Where a 34 mm H7 bearing seat meets a 32 mm bore, an aluminium housing has a step only 1 mm wide. That step is the datum. This part lies on it and gives the bearing behind it a firm shoulder.

The bearing's outer ring, 34 mm with 0.3 mm chamfers, is clamped toward the step with 5.3 kN. Its flat face reaches in to 25.6 mm; the inner ring, 19 mm across, turns.

From the other side a rubber buffer, 29 mm across on a 25 mm nut, touches the part at each homing move, and strikes it with about 1.4 kN if the slide overruns at full speed. There is room for up to 3 mm between step and bearing. Make 3,000 a year.

Resting directly on the step, the chamfered bearing would bear on a strip 0.7 mm wide. A steel washer with 0.2 mm chamfers bears on slightly more, 0.77 mm: 5,300 N on 79 mm² is 67 MPa, which 6063-type aluminium stands. It also gives the buffer a hard face.

- The outside is 33.94, so it drops into the seat by hand.
- The bore is 26. It clears the 25 mm nut and the turning inner ring, and the bearing's flat face backs the washer right to its edge.
- It is 2 mm thick, and the clamped outer ring supports it against the buffer.

I turn it from free-cutting bar and face both sides parallel, because the bearing squares itself on them. Blackening limits rust.

Both outer edges have the 0.2 mm chamfer, so either face can go in first. With sharp edges and 0.03 mm of play a side, the washer would ride on the radius that the boring tool leaves in the seat's corner, and not lie flat on the step: a radius of 0.2 mm would hold it 0.09 mm off. The chamfer clears a radius of up to 0.2 mm, and I ask the housing's designer to hold the seat's corner to that.

The part in FreeCAD (millimetres):

```python
"""Stop washer."""

import FreeCAD as App
import Part
from FreeCAD import Vector

RETAINER_LIP_D = 33.94
STOP_T, STOP_BORE = 2, 26  # the steel washer is the outer ring's shoulder and the rear stop
STOP_LEAD = 0.2  # chamfer of the outer edges: clears the radius in the seat's corner, 0.2 at most

X_AXIS = Vector(1, 0, 0)

washer = Part.makeCylinder(RETAINER_LIP_D / 2, STOP_T, Vector(0, 0, 0), X_AXIS)
washer = washer.cut(Part.makeCylinder(STOP_BORE / 2, STOP_T + 2, Vector(-1, 0, 0), X_AXIS))

outer_edges = [e for e in washer.Edges if isinstance(e.Curve, Part.Circle) and e.Curve.Radius > STOP_BORE / 2 + 1]
washer = washer.makeChamfer(STOP_LEAD, outer_edges)

result = washer
Part.show(result)
```
